In the sharpener's blade holder, a blade lies across a flat steel base and is pressed down from above. This part is the upper jaw.

Two M6 screws with hand knobs come down through it, 80 mm apart, one on each side of the blade. Round each screw a lifting spring, 8.4 mm outside, stands between base and jaw; it needs 4.5 mm of height even with the jaw right down. At one end the base has two upright stops, 37 mm apart and 13.5 mm long, and the jaw must slide up and down between them. Blades are up to 60 mm wide and 6 mm thick, but a narrow chisel may sit midway between the screws, with each pulled to about 800 N by finger force. Wet, gritty use; 4,000 a year.

The narrow chisel decides the shape: each screw pulls 40 mm from it, so the jaw bends with 800 x 40 = 32 Nm. A flat strip of this size would be weak, so I form a ribbed section from 2.5 mm S355.

The middle is raised 4.5 mm, and both long edges turn up to 10.5 mm. That adds depth against bending, leaves two narrow lands to press on the blade, and gives the springs their room under the rib. I estimate that it yields at 1.1 kN a screw, still to be tested. A laser-cut blank is formed in one stroke, then trimmed and pierced. The jaw is 98 mm long and 36 mm wide, which leaves 0.5 mm at each stop. The 6.6 mm screw holes let it tilt a little on uneven blades. Chrome plating resists the water.

CAD program (CadQuery, mm):

```python
"""Jig clamp."""

import math

import cadquery as cq

M6_CLEAR = 6.6
JIG_SCREW_PITCH = 80
CLAMP_L = 98
CLAMP_W = 36
CLAMP_T = 2.5
CLAMP_H = 10.5
CLAMP_RIDGE = 4.5


def at_corners(corners):
    """A test for the lengthwise edges at these section corners, on both sides of the middle."""
    def test(edge):
        c = edge.Center()
        return any(math.hypot(abs(c.y) - a, c.z - b) < 0.01 for a, b in corners)
    return test


def clamp_section(high):
    """The sharp corners of half the bent sheet: its upper side outwards, then its lower side back."""
    y = CLAMP_W / 2
    m = CLAMP_T / 2 * math.tan(math.radians(22.5))  # mitre of the 45 degree bends
    upper = [
        (6.5 + m, CLAMP_RIDGE + CLAMP_T),
        (6.5 + CLAMP_RIDGE + m, CLAMP_T),
        (y - CLAMP_T, CLAMP_T),
        (y - CLAMP_T, high),
    ]
    lower = [
        (y, high),
        (y, 0),
        (6.5 + CLAMP_RIDGE - m, 0),
        (6.5 - m, CLAMP_RIDGE),
    ]
    return upper, lower


upper, lower = clamp_section(CLAMP_H)
half = upper + lower
inside = [upper[1], upper[2], lower[3]]
outside = [upper[0], lower[1], lower[2]]

clamp = (
    cq.Workplane("YZ")
    .polyline(half + [(-a, b) for a, b in half[::-1]])
    .close()
    .extrude(CLAMP_L / 2, both=True)
)
clamp = clamp.edges("|X").filter(at_corners(inside)).fillet(CLAMP_T)
clamp = clamp.edges("|X").filter(at_corners(outside)).fillet(2 * CLAMP_T)

holes = (
    cq.Workplane("XY")
    .rarray(JIG_SCREW_PITCH, 1, 2, 1)
    .circle(M6_CLEAR / 2)
    .extrude(CLAMP_H)
)

result = clamp.cut(holes)
```
